Please design the front right upright of the breaker's top frame. It also holds the spring mechanism. Heights are in mm above ground.

- **Leg:** a 110 x 110 x 10 angle wraps the front and right faces up to 1,600. M16 bolts cross there, sideways at 1,360 and 1,500, and front to back at 1,400 and 1,540. Their axes lie 50 from the leg's inner faces.
- **Mechanism:** outside the right face, on M16 bolts that run sideways through the post at 1,810 and 1,930, in line above the leg's sideways bolts.
- **Frame members:** they are joined to the left and rear faces. The lowest start at 1,250 and the highest end at 2,090.
- **Top:** a 5 mm cap, with a 12 mm vent hole for the zinc bath, ends level with 2,090.

All bolts are fully tightened. Shared evenly, each post carries 13 kN downward: a quarter of 3.65 t, plus its share of the line pull. It stands outdoors. 300 a year.

Members arrive on two faces and a leg covers the other two, so a square tube suits: four flat faces, stiff both ways. It is S235, 100 x 100 x 5 mm, sawn, drilled in a jig, and galvanised once the frame is welded.

Tightened M16 bolts would pull the 5 mm walls together. Every hole is therefore 25 mm, for a welded-in sleeve that takes the clamping force from face to face. Crossing bolts are 40 mm apart in height, which leaves 15 mm between their sleeves.

The tube is 865 mm long. It starts at 1,220 mm, 30 mm below the lowest rail, and stops at 2,085 mm to leave room for the cap. Its foot stays open, so zinc and rain run out.

At a pair of holes about 1,600 mm² remains: 13,000 / 1,600 = 8.1 MPa. The mechanism hangs outside the post and adds bending, which is still to be checked.

The model, in build123d:

```python
"""Mechanism post. Drawn about its own axis, with z from the ground; x runs to the rear and y to the left."""

from build123d import *

X = Vector(1, 0, 0)
Y = Vector(0, 1, 0)
STANDING = (Align.CENTER, Align.CENTER, Align.MIN)
FRAME_Y = 1150
FRAME_TOP = 2090
LEG_GAUGE = 60
POST, POST_T, POST_R, POST_FOOT, POST_CAP_T = 100, 5, 8, 1220, 5
POST_Y = FRAME_Y - LEG_GAUGE
SPLICE_Z = ((1360, 1500), (1400, 1540))  # bolts through either flange of a leg
POST_SLEEVE_D = 25  # keeps a bolt from crushing the post
MECHANISM_BOLTS = [(-POST_Y, 1810), (-POST_Y, 1930)]


def outline(points, plane=Plane.XY):
    """A closed outline; a third number rounds that corner, or, if negative, chamfers it."""
    with BuildSketch(plane) as sketch:
        Polygon(*[point[:2] for point in points], align=None)
        for u, v, size in [point for point in points if len(point) == 3]:
            (fillet if size > 0 else chamfer)(sketch.vertices().sort_by_distance((u, v, 0))[0], abs(size))
    return sketch.sketch


def rectangle(width, height, radius=0, at=(0, 0)):
    corners = [(at[0] + u * width / 2, at[1] + v * height / 2) for u, v in ((-1, -1), (1, -1), (1, 1), (-1, 1))]
    return [(*corner, radius) for corner in corners] if radius else corners


def boss(diameter, places, way, length, mode=Mode.ADD):
    with Locations(*[Plane(place, z_dir=way).location for place in places]):
        Cylinder(diameter / 2, length, align=STANDING, mode=mode)


def drill(diameter, places, way, depth):
    boss(diameter, places, way, depth, Mode.SUBTRACT)


carries_mechanism = True

with BuildPart() as post:
    length, foot = FRAME_TOP - POST_CAP_T - POST_FOOT, Plane.XY.offset(POST_FOOT)
    extrude(outline(rectangle(POST, POST, POST_R), foot), length)
    extrude(outline(rectangle(POST - 2 * POST_T, POST - 2 * POST_T, POST_R - POST_T), foot), length, mode=Mode.SUBTRACT)
    heights = [*SPLICE_Z[0], *[z for _, z in MECHANISM_BOLTS if carries_mechanism]]
    drill(POST_SLEEVE_D, [(0, -POST / 2, z) for z in heights], Y, POST)
    drill(POST_SLEEVE_D, [(-POST / 2, 0, z) for z in SPLICE_Z[1]], X, POST)

result = post.part
```
